An aluminium pulley face, cast 3.5 mm thick with a 14° cone, needs a centre that can be clamped and driven by a 15 mm crankshaft. From the plane where the cone starts at 16 mm radius, a collar cast on the face's back, about 43 mm across at its end, reaches 9.3 mm behind; a 21.6 mm washer bears 1.1 mm in front and the nut's washer 9.7 mm behind; the shaft's spline (ISO 4156, 29 teeth, module 0.5, 30°) runs from 1.9 mm in front to 7.1 mm behind, followed by an M14 thread that the part must pass over. The nut clamps with 39 kN, its 108 N m passes from the face through this part to the shaft, the belt tilts the face with 60 N m once a turn, and the yearly need is 50,000.

The nut's torque puts up to 160 MPa on the spline's teeth and the clamp about 300 MPa on the front land. Cast aluminium yields near 160, so the hub is steel C45. It is cold forged, cast into the face and then broached.

The grip in the aluminium is a flange 39 mm across and 3 mm thick, straight-knurled on its edge. Over the 2 mm between its rounded corners, 108 N m gives about 23 MPa of shear. The flange also takes the belt's tilt. Its top lies 3.8 mm behind the cone's plane, which leaves room for aluminium in front.

The 21 mm land stands 1.1 mm forward to meet the washer. The 14.1 mm bore clears the M14 thread, and the spline's teeth are 7.3 mm long. Behind it, a 16 mm recess clears the end of the shaft's spline, so the nut always seats on the hub.

The part in CadQuery (millimetres):

```python
"""Splined hub."""

import math

import cadquery as cq

SPLINE_TEETH, SPLINE_BORE, SPLINE_D = 29, 14.1, 15.25  # ISO 4156, module 0.5, 30 degrees, flat root; the bore passes over an M14 thread
SPLINE_GAP, SPLINE_ROOT = 1.05, 0.4  # width of a tooth space at the bore and at its root; the involute flanks are straight
FLAT_R = 16
EDGE = 0.5
FACE_R = 56
LAND_D, LAND_H, LAND_EDGE, LAND_FILLET, MOUTH_D, SPLINE_L = 21, 1.1, 0.3, 0.4, 15.8, 7.6
HUB_L = 9.7
HUB_BACK_D = 25
RECESS_D = 16
KNURL_R, KNURL_TOP, KNURL_BOTTOM = 19.5, -3.8, -6.8  # a straight-knurled flange, for the nut's 108 N m and the belt's 60 N m of tilt


def polar(r, angle, across=0):
    """The point r along a direction, and across to the left of it."""
    a = math.radians(angle)
    return (r * math.cos(a) - across * math.sin(a), r * math.sin(a) + across * math.cos(a))


def spline_corners():
    space = [(SPLINE_BORE / 2, -SPLINE_GAP / 2), (SPLINE_D / 2, -SPLINE_ROOT / 2), (SPLINE_D / 2, SPLINE_ROOT / 2), (SPLINE_BORE / 2, SPLINE_GAP / 2)]
    return [polar(r, 360 * k / SPLINE_TEETH, across) for k in range(SPLINE_TEETH) for r, across in space]


def hub_section(stock):
    """Half the section of the hub, with stock on the faces that are turned."""
    land, bore, mouth, recess, back = LAND_D / 2 + stock, SPLINE_BORE / 2 - stock, MOUTH_D / 2 - stock, RECESS_D / 2, HUB_BACK_D / 2
    top, bottom, end = LAND_H + stock, -HUB_L - stock, LAND_H - SPLINE_L
    points = [(bore, end), (recess - EDGE, end), (recess, end - EDGE), (recess, bottom), (back, bottom), (back, KNURL_BOTTOM),
              (KNURL_R, KNURL_BOTTOM), (KNURL_R, KNURL_TOP), (FLAT_R, KNURL_TOP), (FLAT_R, stock), (land, stock),
              (land, top - LAND_EDGE), (land - LAND_EDGE, top), (mouth, top), (bore, top - LAND_EDGE)]
    return (
        cq.Sketch()
        .polygon(points + points[:1])
        .vertices(cq.selectors.BoxSelector((land, KNURL_BOTTOM - 0.01, -1), (FACE_R, KNURL_TOP + 0.01, 1)))
        .fillet(EDGE)
        .reset()
        .vertices(cq.selectors.NearestToPointSelector((land, stock, 0)))
        .fillet(LAND_FILLET)
        .reset()
    )


def hub_blank(stock):
    return cq.Workplane("XZ").placeSketch(hub_section(stock)).revolve(360, (0, 0, 0), (0, 1, 0))


spline = cq.Workplane("XY").polyline(spline_corners()).close().extrude(HUB_L, both=True)
hub = hub_blank(0).cut(spline)

result = hub
```
